This is the open box of a pipette-tip rack. Measure z from the bench, x and y from the centre; front is −y.

- **Tray:** 118.4 × 81.4 mm, stands at z = 36, with ribs at x = ±18. End hooks, 4 mm wide at y = 0, reach x = ±60.6; upper faces z = 47.2.
- **Lid:** 123 × 87 mm inside, rests at z = 49. Its ears, x = ±61.7 to ±63.5, have 4.25 mm holes at y = 39.5, z = 33.5. Open, its rear corners need support near x = ±59, from y = 42.2, z = 21.6 to y = 45.1, z = 18.
- **Lid's tab:** its 7 mm wide window must be held; outer face y = −46.9, lower edge z = 38.5.
- **Tips:** points at z = 19.

Loads: 100 N down on the tray, 15 N up on the tab, 46 N at each ear and support. Expect ethanol wipes and 121 °C steam. We need 500,000 a year.

PP stands the steam and ethanol and can flex at a catch, and injection moulding forms every interface in one shot. The box is 122 × 85 × 49 mm with 1.2 mm walls.

Recessed walls leave 1.5 mm ledges at z = 36 for the tray. Two partitions at x = ±18, 0.8 mm thick at the top, take its ribs and carry most of the row load to the floor and the long walls. End windows have their upper edges 0.25 mm above the hooks.

The lid turns on 4 mm pins, cored 1.2 mm to avoid sinks. At the ear's outer face, 46 N bends a pin to 46 × 2/6.2 = 15 MPa. Fins behind the rear posts support the open lid.

Two cheeks hold the tab. Their beads measure 7.8 mm across, so each flexes 0.4 mm through the 7 mm window. Their undersides, at z = 39.5, stop the window's lower edge after 1 mm of lift.

CAD program (build123d, mm):

```python
"""Base."""

from math import pi, radians, tan
from build123d import *

PITCH = 9
WALL, RIB = 1.2, 0.8
DRAFT, BASE_DRAFT, RIB_DRAFT = 1, 1.5, 0.5
SLOPE = tan(radians(DRAFT))
PLAY, LEAD = 0.25, 0.5  # running clearance and lead-in chamfers
BASE_L, BASE_W, BASE_H, BASE_R = 122, 85, 49, 4
FOOT_H = 2
POST, RECESS, ARCH_R = 9.5, 1.5, 8
LEDGE_Z = 36
PARTITION_X = 2 * PITCH
FLOOR_RIB_L, FLOOR_RIB_W, FLOOR_RIB_H = 102, 66, 1.2
JOG_L, JOG_W = 5, 32
DIMPLE_D, DIMPLE_H = 7, 0.5
PIVOT_Y, PIVOT_Z = 39.5, 33.5  # far enough back for the lid's full rear skirt to swing clear
PIN_D, PIN_L, PIN_CORE_D = 4, 2.7, 1.2
PIN_LEAD, PIN_RAMP = 1.1, 40
BOSS_D, BOSS_L = 5.5, 0.45
STOP_X, STOP_T, STOP_Z, STOP_L = 59.3, 2, 27, 6  # fins behind the rear posts
CATCH_W, CATCH_Z, CATCH_H, CHEEK_T = 6.8, 39.5, 3.5, 1.3
NOSE_L, NOSE_H, NOSE_RISE = 1.8, 1.1, 0.4
BEAD_H, BEAD_BACK, BEAD_PLAY = 0.5, 0.3, 0.2  # keep the folded latch on the catch
PAD_W, PAD_DRAFT = 10.5, 8
WINDOW_H = 2.6  # takes the tray's barb and lies behind the shut lid's skirt
BARB_W = 4
BARB_Z = 11.2
LID_W = 89.4
LID_Z, LID_OPEN = 44.5, 142
LUG_L = 1.1
STRAP_L, STRAP_T = 1.5, 0.25  # living hinge
STRAP_R = 2 * STRAP_L / pi  # folded, each strap is a quarter circle
FOLD_Y, FOLD_Z = -(LID_W + STRAP_L) / 2 - LUG_L, (STRAP_T + STRAP_L) / 2 - STRAP_R  # one axis that brings the tab to the same place
NECK_Y = FOLD_Y + FOLD_Z - STRAP_T - BEAD_PLAY  # the beads start just outside the folded tab
CHEEK_TOP = [(WALL - BASE_W / 2, CATCH_Z + CATCH_H), (-WALL - BASE_W / 2, CATCH_Z + CATCH_H), (NECK_Y, CATCH_Z + NOSE_H), (NECK_Y - NOSE_L, CATCH_Z + NOSE_H)]
EAR_Z = PIVOT_Z - LID_Z
LID_PLACE = Pos(0, PIVOT_Y, PIVOT_Z) * Rot(-LID_OPEN, 0, 0) * Pos(0, -PIVOT_Y, -EAR_Z)


def slab(length, width, radius, z, height, draft):
    """A rounded block that narrows from z over height, up or down."""
    with BuildPart() as block:
        with BuildSketch(Plane.XY.offset(z)):
            RectangleRounded(length, width, radius) if radius else Rectangle(length, width)
        extrude(amount=height, taper=draft)
    return block.part


def base_hull(inset):
    """The tub with its four corner posts and arched recesses; inset by the wall, it is the room inside."""
    length, width, radius = BASE_L - 2 * inset, BASE_W - 2 * inset, BASE_R - inset
    with BuildPart() as hull:
        add(slab(length, width, radius, BASE_H, inset - BASE_H, BASE_DRAFT))
        fillet(hull.edges().group_by(Axis.Z)[0], 1.5 * WALL - inset)
        for plane, side in ((Plane.XZ, BASE_L), (Plane.YZ, BASE_W)):
            with BuildSketch(plane) as arch:
                Trapezoid(side - 2 * (POST - inset), LEDGE_Z - WALL + inset, 90 - RIB_DRAFT, align=(Align.CENTER, Align.MIN))
                fillet(arch.vertices().group_by(Axis.Y)[-1], ARCH_R + inset)
            extrude(amount=BASE_L, both=True, mode=Mode.SUBTRACT)
        tub = slab(length - 2 * RECESS, width - 2 * RECESS, radius, BASE_H, FOOT_H + inset - BASE_H, BASE_DRAFT).solid()
        add(tub.fillet(1.5 * WALL - inset, tub.edges().group_by(Axis.Z)[0]))
    return hull.part


def hinge_post():
    """The right rear post's hinge pin, and the fin on which the open lid lies."""
    seat = Plane((BASE_L / 2, PIVOT_Y, PIVOT_Z), x_dir=LID_PLACE.z_axis.direction, z_dir=(1, 0, 0))
    top, apex = ((LID_PLACE * Pos(0, LID_W / 2 - z * SLOPE, z)).position for z in (-STOP_L / 2, STOP_L))
    root = BASE_W / 2 - BASE_R
    with BuildPart() as post:
        with BuildSketch(Plane.YZ) as fin:
            Polygon((root, FOOT_H), (apex.Y, apex.Z), (top.Y, top.Z), (root, top.Z), align=None)
            fillet(fin.vertices().sort_by(Axis.X)[-1], STOP_T)
        extrude(amount=BASE_L)
        add(Pos(STOP_X, BASE_W / 2) * slab(STOP_T, POST, 0, STOP_Z, -STOP_Z, BASE_DRAFT), mode=Mode.INTERSECT)
        with BuildSketch(seat):
            Circle(PIN_D / 2)
        extrude(amount=PIN_L)
        # A ramp on the pin's unloaded side spreads the lid's ear
        with Locations(seat * Pos(PIN_D / 2, 0, PIN_L - PIN_LEAD) * Rot(0, PIN_RAMP, 0)):
            Box(3 * PIN_D, 2 * PIN_D, PIN_L, align=(Align.CENTER, Align.CENTER, Align.MIN), mode=Mode.SUBTRACT)
        with BuildSketch(seat.offset(BOSS_L)):
            Circle(BOSS_D / 2)
        extrude(amount=-BASE_R)
        with Locations(seat.offset(PIN_L)):
            Hole(PIN_CORE_D / 2, PIN_L + 2 * PLAY)
    return post.part


def catch_cheek():
    """The catch's right cheek: its lower edge holds the latch's eye down, and its bead springs out sideways in front of the tab."""
    root, nose, top = WALL - BASE_W / 2, NECK_Y - NOSE_L, CATCH_Z + CATCH_H
    outer, inner = CATCH_W / 2, CATCH_W / 2 - CHEEK_T
    with BuildPart() as cheek:
        with BuildSketch(Plane.XY.offset(top)):
            Polygon((inner, root), (inner, nose), (outer - PLAY, nose), (outer + BEAD_H, NECK_Y - BEAD_BACK), (outer, NECK_Y), (outer, root), align=None)
        extrude(amount=LEDGE_Z - top, taper=RIB_DRAFT)
        # Seen from the side: a gusset at the root, and a low nose that lies inside the eye's swing
        with BuildSketch(Plane.YZ):
            Polygon((root, LEDGE_Z), *CHEEK_TOP, (nose, CATCH_Z + NOSE_RISE), (NECK_Y, CATCH_Z), (NECK_Y + 2 * WALL, CATCH_Z), align=None)
        extrude(amount=CATCH_W, mode=Mode.INTERSECT)
    return cheek.part


pad_h = BASE_H - CATCH_Z - CATCH_H
with BuildPart() as base:
    add(base_hull(0))
    # Facet above the catch, drafted toward the rim
    add(slab(PAD_W, 2 * BASE_W, 0, BASE_H, -pad_h, PAD_DRAFT) & (Pos(0, (WALL - BASE_W) / 2) * slab(BASE_L, WALL, 0, BASE_H, -pad_h, -RIB_DRAFT)))
    for half in (hinge_post(), catch_cheek()):
        add(half)
        mirror(half, Plane.YZ)
    room = base_hull(WALL)
    add(room, mode=Mode.SUBTRACT)
    # Lead-in for the tray
    chamfer(base.faces().sort_by(Axis.Z)[-1].inner_wires()[0].edges(), LEAD)
    # Partitions, which carry the middle of the tray
    partition = slab(RIB, BASE_W, 0, LEDGE_Z, FOOT_H - LEDGE_Z, -RIB_DRAFT)
    add([room & (Pos(x, 0) * partition) for x in (-PARTITION_X, PARTITION_X)])
    # Windows for the tray's barbs
    with Locations((0, 0, LEDGE_Z + BARB_Z + PLAY)):
        Box(BASE_L, BARB_W + 4 * PLAY, WINDOW_H, align=(Align.CENTER, Align.CENTER, Align.MAX), mode=Mode.SUBTRACT)
    # Stiffening rib under the floor
    with BuildSketch(Plane.XY.offset(FOOT_H)):
        Rectangle(FLOOR_RIB_L, FLOOR_RIB_W)
        with GridLocations(FLOOR_RIB_L, 0, 2, 1):
            Rectangle(2 * JOG_L, JOG_W, mode=Mode.SUBTRACT)
        fillet(vertices(), 2 * RIB)
        offset(amount=-RIB, mode=Mode.SUBTRACT)
    extrude(amount=-FLOOR_RIB_H)
    # Dimple in the middle of the floor
    with Locations((0, 0, FOOT_H + WALL + DIMPLE_H / 2)):
        Cone(DIMPLE_D / 2, DIMPLE_D / 2 - WALL, DIMPLE_H)
    with Locations((0, 0, FOOT_H + DIMPLE_H / 2)):
        Cone(DIMPLE_D / 2 - DIMPLE_H, DIMPLE_D / 2 - DIMPLE_H - WALL, DIMPLE_H, mode=Mode.SUBTRACT)

result = base.part
```
